Design the piece that holds the pivot of a leg or link under the chassis plate of a walking toy. One design serves all six places, left and right.

Datum: z = 0 is the plate's underside; a swinging link's inner face runs at x = +0.1, with +x outward; the pivot lies at y = 0.
- Pivot: an M3 screw along x at z = −6.5, with a nut or head (5.5 mm across) seated on either side.
- Plate: M3 holes at x = −9.1 and −17.1, edge at x = −0.6. At one corner the piece stands 8 mm further out and uses one screw.
- A gearbox wall stands at y = 8 or y = −8, and its ear begins at x = −24.
- Load: 17 N upward on the pivot screw, acting at x = +12.5, when a hand presses above one leg.
- Children assemble it, for dry outdoor use.
- 60,000 a year.

A horizontal plate and a pivot along x call for a right angle. At 60,000 a year it is moulded, in ABS, which is tough enough for repeated assembly. It is symmetrical about y = 0, so it fits either side.

Both arms are 2.6 mm thick. The long one reaches 20 mm inward, short of the ear, with its two holes 8 mm apart so that it can step out by one hole. The width of 14 mm leaves 1 mm to the gearbox wall.

The outer face is sunk by 0.3 mm inside a 1.2 mm rim, so a passing link can touch only the rim. That leaves 2.3 mm at the pivot hole: 17 N × 13.9 mm / (10.8 × 2.3² / 6) = 25 MPa, which ABS bears. Where the piece stands 8 mm further out, the plate's edge lies at x = −8.6 on it, across the empty hole, and the long arm bends there: 17 N × 21.1 mm / (10.8 × 2.6² / 6) = 29 MPa. ABS yields at about 40 MPa, so it bears that too.

The recess and pivot hole face sideways, so the mould needs one slide. The sides and the inside of the short arm have 0.6° of draft, and the inner corner a 0.6 mm fillet.

The part in FreeCAD (millimetres):

```python
"""Bracket. The long arm lies under z = 0 and points to -x; the short arm hangs with its outer face on x = 0."""

import math
import FreeCAD as App
import Part
from FreeCAD import Vector

FINE_DRAFT = 0.6  # degrees, on the sides and the inside of the short arm
HOLE = {2: 2.3, 2.5: 2.8, 3: 3.2}
HIP_DROP = 6.5
INNER_X, BRACKET_PITCH = 11.5, 8
OUTER_X = INNER_X + BRACKET_PITCH
BRACKET_X = 28.6  # outer face, from the middle of the plate, as are INNER_X and OUTER_X
BRACKET_L, BRACKET_H, BRACKET_W, BRACKET_T = 20, 14, 14, 2.6
BRACKET_RIM, BRACKET_RECESS, BRACKET_FILLET = 1.2, 0.3, 0.6

slope = math.tan(math.radians(FINE_DRAFT))
root = Vector(-BRACKET_T - (HIP_DROP - BRACKET_T) * slope, 0, -BRACKET_T)

profile = [Vector(0, 0, 0), Vector(-BRACKET_L, 0, 0), Vector(-BRACKET_L, 0, -BRACKET_T), root,
           Vector(-BRACKET_T + (BRACKET_H - HIP_DROP) * slope, 0, -BRACKET_H), Vector(0, 0, -BRACKET_H)]
part = Part.Face(Part.makePolygon(profile + profile[:1])).extrude(Vector(0, 2 * BRACKET_W, 0))
part.translate(Vector(0, -BRACKET_W, 0))
part = part.makeFillet(BRACKET_FILLET, [e for e in part.Edges if e.CenterOfMass.distanceToPoint(root) < 0.01])

top = BRACKET_W / 2
bottom = top - BRACKET_H * slope
x = -1.5 * BRACKET_L
sides = [Vector(x, -top, 0), Vector(x, top, 0), Vector(x, bottom, -BRACKET_H), Vector(x, -bottom, -BRACKET_H)]
part = part.common(Part.Face(Part.makePolygon(sides + sides[:1])).extrude(Vector(3 * BRACKET_L, 0, 0)))

recess = Part.makeBox(BRACKET_RECESS, BRACKET_W - 2 * BRACKET_RIM, BRACKET_H - 2 * BRACKET_RIM,
                      Vector(-BRACKET_RECESS, -BRACKET_W / 2 + BRACKET_RIM, -BRACKET_H + BRACKET_RIM))
recess = recess.makeFillet(BRACKET_FILLET, [e for e in recess.Edges if e.BoundBox.XLength > BRACKET_RECESS / 2])
part = part.cut(recess)

part = part.cut(Part.makeCylinder(HOLE[3] / 2, 2 * BRACKET_T, Vector(0, 0, -HIP_DROP), Vector(-1, 0, 0)))
for x in (INNER_X - BRACKET_X, OUTER_X - BRACKET_X):
    part = part.cut(Part.makeCylinder(HOLE[3] / 2, 2 * BRACKET_T, Vector(x, 0, 0), Vector(0, 0, -1)))

result = part
Part.show(result)
```
